- On a robot's turning shoulder, this part holds the end of the main cable conduit and the clamp where the next cable loop starts.
- Datum: the base axis and the top of a 16 mm ductile iron shelf. x points to the rear, y to the side, z up.
- The shelf spans x = -28 to 89 and ends at y = 242. It may be drilled and tapped.
- Conduit gland: M40, 50 mm across flats, standing out 40 mm. Its axis runs along y at x = 56, z = 60, and its seat faces outward at y = 238.
- Cable clamp: 24 x 38 mm and 45 mm deep, with two M5 screws 26 mm apart. Its seat faces the gland at y = 154, centred at x = -4, z = 35, and is turned 25 degrees from upright, with its top toward -x.
- A lifting eye at x = -8, y = 228 needs 20 mm of free radius.
- Allow 100 N of pull at the gland in any direction.
- Indoors, dusty; 400 a year.

The seats of gland and clamp lie 84 mm apart, so one channel with two upright walls can hold both. Two separate brackets would need more screws and could shift against each other.

I laser-cut it from 4 mm S235 and bend it twice. The thickness gives the clamp's M5 threads five turns. The gland's mouth is 60 mm up and 40 mm out, or 72 mm from the wall's foot. A 100 N pull there bends the foot with up to 7.2 N m, and over 60 x 4 mm that is about 45 MPa.

The gland wall is 60 mm wide and 90 high, because the gland's hexagon measures 58 mm over its corners and can reach up to z = 89. The clamp wall is 44 x 60 mm, which backs the whole tilted clamp.

The floor runs slantwise between the two walls. Its edge passes about 21 mm from the lifting eye's axis. Two M6 screws, in the floor between the walls, hold it to the shelf. Zinc plating follows after bending.

The model, in build123d:

```python
"""Conduit bracket. A channel: one wall takes the conduit's gland, the other the clamp in which the J2 loop starts."""

import math
from collections import namedtuple
from build123d import *

STOCK = 3  # left on cast faces that are machined
LEAD_IN = 0.6  # chamfer of seats and pilots
DOWEL_FLOAT = 2  # a dowel that only clocks a piece stands in a slot so much longer than wide, which points at the pilot or the other dowel
PITCH = {3: 0.5, 4: 0.7, 5: 0.8, 6: 1, 8: 1.25, 10: 1.5, 12: 1.75, 14: 2}
TAP_DRILL = {3: 2.5, 4: 3.3, 5: 4.2, 6: 5, 8: 6.8, 10: 8.5, 12: 10.2, 14: 12}
CLEAR = {3: 3.4, 4: 4.5, 5: 5.5, 6: 6.6, 8: 9, 10: 11, 12: 13.5, 14: 15.5}
Gland = namedtuple("Gland", "d thread af high")
GLAND = Gland(40, 12, 50, 40)
Upright = namedtuple("Upright", "x y wide high")  # a wall of the conduit's bracket: its middle and outer face
GLAND_WALL, ANCHOR_WALL, BRACKET_T = Upright(56, 238, 60, 90), Upright(-2, 150, 44, 60), 4
CONDUIT_Z, CONDUIT_SCREWS, J2_ANCHOR = 60, [(20, 206), (70, 190)], (-4, 35, 25)  # the clamp of the J2 loop: x, height, slope
TRUNK_CLIP_PITCH = 26
TRUNK_CLIP_SCREWS = [(0, side * TRUNK_CLIP_PITCH / 2) for side in (-1, 1)]


class Holes(namedtuple("Holes", "name kind face spots d depth through", defaults=[False])):
    """Equal holes that start in a face. kind: tapped, drilled, reamed, milled (a counterbore), slot (for a dowel, along the face's x) or seat (a bore that fits, with its lead-in)."""

    def places(self, lift=0):
        return [self.face.location * Pos(x, y, lift) for x, y in self.spots]

    @property
    def drill_depth(self):
        return self.depth if self.through else self.depth + {"tapped": 3 * PITCH.get(self.d, 1), "reamed": 1.5}.get(self.kind, 0)

    @property
    def drill_d(self):
        return TAP_DRILL[self.d] if self.kind == "tapped" else round(self.d - 0.2, 1) if self.kind == "reamed" else self.d


def face(z, up=1, x=0, y=0):
    """A level face that looks up or down."""
    return Plane((x, y, z), x_dir=(1, 0, 0), z_dir=(0, 0, up))


def wall(at, out, across=(0, 0, 1)):
    """An upright face through a point."""
    return Plane(at, x_dir=across, z_dir=out)


def outline(points, plane=Plane.XY):
    """A sketch through (x, y) points; a third value rounds that corner."""
    with BuildSketch() as flat:
        Polygon(*[p[:2] for p in points], align=None)
        for x, y, radius in (p for p in points if len(p) > 2):
            fillet(flat.vertices().sort_by_distance((x, y, 0))[0], radius)
    shape = flat.sketch.face()
    return plane * (shape if shape.normal_at().Z > 0 else -shape)


def broken(points):
    """A half section (r, z); a third value chamfers that corner."""
    out = []
    for before, p, after in zip(points[-1:] + points, points, points[1:] + points[:1]):
        for q in (before, after) if len(p) > 2 else (p,):
            share = p[2] / math.dist(p[:2], q[:2]) if len(p) > 2 else 0
            out.append((p[0] + (q[0] - p[0]) * share, p[1] + (q[1] - p[1]) * share))
    return out


def turned(points):
    with BuildPart() as body:
        revolve(outline(broken(points), Plane.XZ), axis=Axis.Z)
    return body.part


def tube(bore, od, low, high):
    return turned([(bore / 2, low), (od / 2, low), (od / 2, high), (bore / 2, high)])


def dowel_slot(d):
    with BuildSketch() as slot:
        SlotOverall(d + DOWEL_FLOAT, d)
    return slot.sketch


def hole_tool(holes):
    r, core, deep = holes.d / 2, holes.drill_d / 2, holes.drill_depth
    if holes.kind == "slot":
        with BuildPart() as slot:
            extrude(dowel_slot(holes.d), amount=-deep)
        return slot.part
    if holes.kind == "seat":
        return turned([(0, STOCK + 1), (r + LEAD_IN, STOCK + 1), (r + LEAD_IN, 0), (r, -LEAD_IN), (r, -deep), (0, -deep)])
    if holes.through or holes.kind == "milled":
        return tube(0, holes.d, -deep, STOCK + 1 if holes.kind == "milled" else 1)
    step = [(r, -holes.depth), (core, -holes.depth)] if core < r else []
    return turned([(0, 1), (r, 1), *step, (core, -deep), (0, -deep - 0.6 * core)])


def cut(*features):
    """Cuts holes into the part that is being built."""
    for holes in features:
        tool = hole_tool(holes)
        with Locations(*holes.places()):
            add(tool, mode=Mode.SUBTRACT)


def by_name(*features):
    return {holes.name: holes for holes in features}


ANCHOR_CLAMP = wall((J2_ANCHOR[0], ANCHOR_WALL.y + BRACKET_T, J2_ANCHOR[1]), (0, 1, 0), (1, 0, 0)).location * Rot(0, 0, -J2_ANCHOR[2])
CONDUIT_HOLES = by_name(
    Holes("screws", "drilled", face(BRACKET_T), CONDUIT_SCREWS, CLEAR[6], BRACKET_T, True),
    Holes("gland", "drilled", wall((GLAND_WALL.x, GLAND_WALL.y, CONDUIT_Z), (0, 1, 0), (1, 0, 0)), [(0, 0)], GLAND.d + 0.3, BRACKET_T, True),
    Holes("clamp screws", "tapped", Plane(ANCHOR_CLAMP * face(-BRACKET_T, -1).location), TRUNK_CLIP_SCREWS, 5, BRACKET_T, True),
)


def conduit_plan(near, far):
    """The bracket's floor between its two walls, which reach to these y."""
    (a, b), (c, d) = ((upright.x - upright.wide / 2, upright.x + upright.wide / 2) for upright in (ANCHOR_WALL, GLAND_WALL))
    start, end = ANCHOR_WALL.y + 3 * BRACKET_T, GLAND_WALL.y - 3 * BRACKET_T
    return [(a, near), (b, near), (b, start, 2), (d, start + 14, 6), (d, far), (c, far), (c, end, 2), (a, end - 36, 6)]


t, near, far = BRACKET_T, ANCHOR_WALL, GLAND_WALL
section = [(near.y, near.high), (near.y, 0, 2 * t), (far.y, 0, 2 * t), (far.y, far.high), (far.y - t, far.high), (far.y - t, t, t), (near.y + t, t, t), (near.y + t, near.high)]
with BuildPart() as bracket:
    extrude(outline(section, Plane.YZ), amount=2 * far.x, both=True)
    extrude(outline(conduit_plan(near.y, far.y)), amount=far.high, mode=Mode.INTERSECT)
    fillet(bracket.edges().filter_by(Axis.Y).filter_by_position(Axis.Z, near.high - 1, far.high + 1), 2 * t)
    cut(*CONDUIT_HOLES.values())

result = bracket.part
```
